- The stop button of a walking robot is pressed from above, and this shelf holds it.
- Datum: shelf centre, x to the rear, y to the right.
- Switch: axis upright at (−33, 0). Bush M12 × 0.75, 10 mm long; bezel 17 mm across, resting on top; panel nut 14 mm across flats underneath.
- Load: 10 N straight down on the button.
- Two posts in the planes y = ±31, 3 mm thick: 34 mm wide below the shelf and 26 mm wide through and above it.
- Side walls: inner faces at y = ±46.5, 3 mm thick, each with a slot 14.3 × 3.3 mm at x = 0.
- Front plate: inner face at x = −57. Wires rise at x = 27.
- Dry rooms. 20 needed a year.

The press acts 33 mm ahead of the line through the posts, so the shelf has to reach forward and stay stiff. I cut it by laser from 3 mm birch plywood: a 42 × 93 mm strip with a round-ended nose, 26 mm wide.

The switch hole is 12.4 mm for the M12 bush. The nose leaves 4.5 mm of wood outside the 17 mm bezel all round, and its tip stops 11 mm short of the front plate. At its root, 12 mm behind the button, the stress is 10 × 12 / (26 × 3² / 6) = 3 MPa, little for plywood.

The strip drops over both posts through mortises of 26.3 × 3.3 mm and is glued on their wider parts, which take the press directly. A 14 mm tab in each wall helps the glue to keep it from tipping forward. The tabs end 1 mm inside the walls' outer faces.

The part in build123d (millimetres):

```python
"""Switch shelf."""

from build123d import *

PLY = 3                              # body
PLAY = 0.3                           # of a tab in its slot
LEAD_IN = 0.8                        # chamfer on the corners of every tab
WALL_PITCH = 96
INSIDE = WALL_PITCH - PLY
SHELF_L = 42
SHELF_TAB, SHELF_TAB_SHORT = 14, 1   # these tabs end inside the wall
BATTERY = (30, 57, 15)
BATTERY_PLAY = 1
POST_PITCH = BATTERY[1] + 2 * BATTERY_PLAY + PLY
POST_WAIST_W = 26
SWITCH_X, SWITCH_NOSE_W, SWITCH_HOLE = -33, 26, 12.4


def tab_strip(width, height):
    """A strip that ends in tabs, with a lead-in at each corner."""
    with BuildSketch(mode=Mode.PRIVATE) as strip:
        Rectangle(width, height)
        chamfer(strip.vertices(), LEAD_IN)
    return strip.sketch


def shelf_outline(post_w):
    """A tab toward each wall, and a mortise for each post."""
    tabs = tab_strip(SHELF_TAB, INSIDE + 2 * (PLY - SHELF_TAB_SHORT))
    with BuildSketch(mode=Mode.PRIVATE) as shelf:
        RectangleRounded(SHELF_L, INSIDE, 2)
        add(tabs)
        with GridLocations(0, POST_PITCH, 1, 2):
            Rectangle(post_w + PLAY, PLY + PLAY, mode=Mode.SUBTRACT)
    return shelf.sketch


outline = shelf_outline(POST_WAIST_W)
with BuildPart() as shelf:
    with BuildSketch():
        add(outline)
        with Locations((SWITCH_X, 0)):
            Circle(SWITCH_NOSE_W / 2)
            Rectangle(-SWITCH_X, SWITCH_NOSE_W, align=(Align.MIN, Align.CENTER))
    extrude(amount=PLY)
    with Locations((SWITCH_X, 0)):
        Hole(SWITCH_HOLE / 2)

result = shelf.part
```
